- Closes the opening in a driverless forklift's bulkhead, so that nothing on the mast side reaches the steered drive unit swinging behind it.
- Datum: the bulkhead's mast-side face, the truck's middle plane and the top of the floor plate.
- Opening: 165 mm to each side of the middle, 256 mm high from the floor plate.
- The drive swings within a radius of 153 mm about an upright axis 109.7 mm behind the face, so it comes 43 mm through.
- A chain post stands 58.4 mm in front of the face, on the middle plane; the guard may touch it.
- Cable holes in the bulkhead begin 286 mm above the floor plate.
- A separate flat lid closes the top.
- No working load, only knocks from dropped objects. Indoor, dry.
- 300 a year.

The drive comes 43 mm through the bulkhead and the post leaves 58.4 mm, so the guard has to be a shallow hood with a thin wall. I make it from 3 mm mild steel, laser cut and bent twice into a U. That needs no special tool, and the sheet welds readily to the thicker plates around it.

The front stands 58.35 mm out, against the post. Its inner face is then 55.3 mm from the bulkhead, 12 mm clear of the swinging drive. The sides are 350 mm apart outside, so their edges land on solid bulkhead 7 mm beyond the opening.

At 265 mm high the guard covers the opening by 9 mm and leaves room for the lid below the cable holes. Both bends have a 4 mm inside radius. Top and bottom are plain straight edges, one for the lid and one for the floor plate.

The part in CadQuery (millimetres):

```python
"""Drive guard. The bulkhead's mast-side face is x = 218.35, and the mast lies toward -x; y = 0 is the truck's middle plane, z = 0 the top of the floor plate."""

import cadquery as cq

T3 = 3.04
T13 = 12.7
T19 = 19.05
RAIL_W = 101.6
MAST_X0 = 85
MAST_X1 = MAST_X0 + RAIL_W
TIE_X = MAST_X1 + T19
WALL_X0 = TIE_X + T13
WING_Y0 = 165
HOOD_X, HOOD_HALF, HOOD_H = 160, WING_Y0 + 10, 265


def make_drive_guard():
    # closes the bulkhead's opening toward the mast
    guard = (
        cq.Workplane("XY", origin=(HOOD_X, 0, 0))
        .box(WALL_X0 - HOOD_X, 2 * HOOD_HALF, HOOD_H, centered=(False, True, False))
        .edges("|Z")
        .edges("<X")
        .fillet(2 * T3 + 1)
    )
    inside = (
        cq.Workplane("XY", origin=(HOOD_X + T3, 0, 0))
        .box(WALL_X0 - HOOD_X - T3, 2 * (HOOD_HALF - T3), HOOD_H, centered=(False, True, False))
        .edges("|Z")
        .edges("<X")
        .fillet(T3 + 1)
    )
    return guard.cut(inside)


result = make_drive_guard()
```
